- Holds a lithium polymer pack down in a window robot. 20,000 a year.
- Datum: the pack's centre in plan; z from the glass.
- Pack: 32 mm in x, 70 in y, 27 high, with its top at z = 51.1. It lies on a soft cushion that is already squeezed 0.9 mm, and low ribs keep it from sliding.
- Two posts stand at y = ±46, x = 0, with tops at z = 32, for 2.9 mm screws with 5.5 mm heads.
- The shell's inside is at z = 59.
- Worst case: the robot falls and is caught with about 400 m/s². The 120 g pack then pushes with up to 48 N.
- No sharp edge may touch the pack, and it must be replaceable.

A strap over the pack's middle is enough, since the ribs below already hold it sideways. It is an arch 14 mm wide and 3 mm thick with a flat foot of 2 mm at each end, injection moulded in ABS. The load is small and the place is cool, so a dearer plastic would bring nothing.

The arch touches the pack's top at z = 51.1, and the cushion below supplies the pressure. That takes up the pack's tolerance without a spring in the clamp. The top ends at z = 54.1, 4.9 mm under the shell.

Each leg has 1.5 mm of room at the top of the pack and leans out by 3°. The lean guides the clamp on and lets the core draw. With 48 N spread along the top, its corners see about 48 x 76 / 14 = 260 N mm. On a 13 x 3 mm section that is 13 MPa, and ABS yields near 40. But the load pulls the arch's inner corners open, so both have a 1 mm radius. With its factor of 1.7 they see about 23 MPa. The room at the legs lets the radius clear the pack. An arch 2 mm thick, with 0.5 mm of room and sharp corners, would see 48 x 73 / 14 = 250 N mm, or 29 MPa. The sharp corners would at least double that, to 58 MPa or more, and it could crack in a fall. Two screws free the pack.

The cushion presses the pack against the two long edges under the arch's top, and square ones would break the need for no sharp edge on it. So they and the legs' inner edges have a 1 mm radius. The mould parts on that radius, at least 0.6 mm behind the faces toward the pack, so that no flash touches it. Only the legs' lower ends stay square, and they stand 2.5 mm clear of the pack.

CAD program (CadQuery, mm):

```python
"""Battery clamp."""

import math
import cadquery as cq

HEIGHT = 105
WALL = 3
THIN_WALL = 2
DRAFT = 1
CLEAR = 3.4
CHAMBER_Z = 19
ROOF_Z = CHAMBER_Z + WALL
BATTERY = (32, 70, 27)
FOAM_T = 3
FOAM_SET = 0.9
BATTERY_Z = ROOF_Z + FOAM_T - FOAM_SET
CLAMP_W = 14
CLAMP_Y = 46
CLAMP_Z = 32
CLAMP_T = 3
CLAMP_ROOM = 1.5  # at each leg, so that the round corners clear the pack
CLAMP_ROUND = 1


def tan(angle):
    return math.tan(math.radians(angle))


def clamp_arch(w):
    half, top = BATTERY[1] / 2 + CLAMP_ROOM + w, BATTERY_Z + BATTERY[2] + w
    foot = half + (top - CLAMP_Z) * tan(3)
    return [(-foot, CLAMP_Z), (foot, CLAMP_Z), (half, top), (-half, top)]


def make_battery_clamp():
    base = cq.Workplane("XY", origin=(0, 0, CLAMP_Z))
    room = (
        cq.Workplane("YZ")
        .polyline(clamp_arch(0)).close()
        .extrude(CLAMP_W, both=True)
        .faces(">Z").edges("|X").fillet(CLAMP_ROUND)
    )
    feet = base.rect(2 * CLAMP_W, 2 * CLAMP_Y + 9).extrude(THIN_WALL)
    plan = cq.Sketch().rect(CLAMP_W, 2 * CLAMP_Y + 8).vertices().fillet(3)
    envelope = base.placeSketch(plan).extrude(HEIGHT - CLAMP_Z, taper=DRAFT)
    clamp = (
        cq.Workplane("YZ")
        .polyline(clamp_arch(CLAMP_T)).close()
        .extrude(CLAMP_W, both=True)
        .union(feet)
        .cut(room)
        .intersect(envelope)
    )
    # No sharp edge toward the pack; the mould parts on this radius
    inner = [e for e in clamp.edges().vals() if e.BoundingBox().xlen < 1
             and abs(e.Center().y) < BATTERY[1] / 2 + CLAMP_T and e.Center().z < BATTERY_Z + BATTERY[2] + 1]
    clamp = clamp.newObject(inner).fillet(CLAMP_ROUND)
    holes = base.pushPoints([(0, CLAMP_Y), (0, -CLAMP_Y)]).circle(CLEAR / 2).extrude(THIN_WALL)
    return clamp.cut(holes)


result = make_battery_clamp()
```
